- Housing for the lower of two bronze bushes that guide a band saw's frame on its right-hand column.
- Datum: the column's upright axis, and the outer face of the lower wiper (height 0).
- Wiper: 128 mm outside, height 0 to 8. Bush: pressed in, for a 128 mm bore, height 8 to 58.
- Above: a 15 mm shelf, underside at height 93, also bored 128. The second bush sits over it and must line up. Grease fills the space between both bushes.
- Right: upright cheek plate of the welded frame, 101 mm from the axis.
- The bush bears only in front and behind; sideways it floats.
- Load: the teeth pull with 2.5 kN, 165 mm in front of the two columns, which stand 855 mm apart. This gives 2.5 x 165 / 855 = 0.48 kN forward or back.
- Quantity: 300 a year.

Bush, shelf and cheek leave one simple shape: a thick block with an upright bore, welded to the cheek on its right and to the shelf on top. It is flame-cut from 100 mm plate of S235, which leaves 7 mm to face it to its height of 93 mm.

In plan it measures 173 x 156 mm. Walls follow the load: 14 mm in front and behind, where the bush bears, but only 8 mm on the left, where it floats and presses on nothing. Both left corners are cut at 45°, which still leaves 15 mm round the bore. Toward the cheek, 37 mm of solid steel bridges the gap, and the full 156 mm width is there for the joint.

The 128 mm bore runs right through, so that grease can pass between the bushes. It is cut in line with the parts above once the frame is welded and stress-relieved; bored earlier, the two bushes would not line up.

The model, in OpenSCAD:

```openscad
// Slide block, in the whole saw's axes: the column's axis stands at x = 469, y = 0, and the brief's height 0 is z = 1075.

$fn = 192;

eps = 0.01;

column_x = 469;
bush_d = 128;
right_cheek_x = 570;
slide_z = [1075, 1168];

left = column_x - 72;
height = slide_z[1] - slide_z[0];

translate([0, 0, slide_z[0]])
    difference() {
        linear_extrude(height)
            polygon([
                [left, -40],
                [left + 38, -78],
                [right_cheek_x, -78],
                [right_cheek_x, 78],
                [left + 38, 78],
                [left, 40]
            ]);
        translate([column_x, 0, -eps])
            cylinder(d = bush_d, h = height + 2 * eps);
    }
```
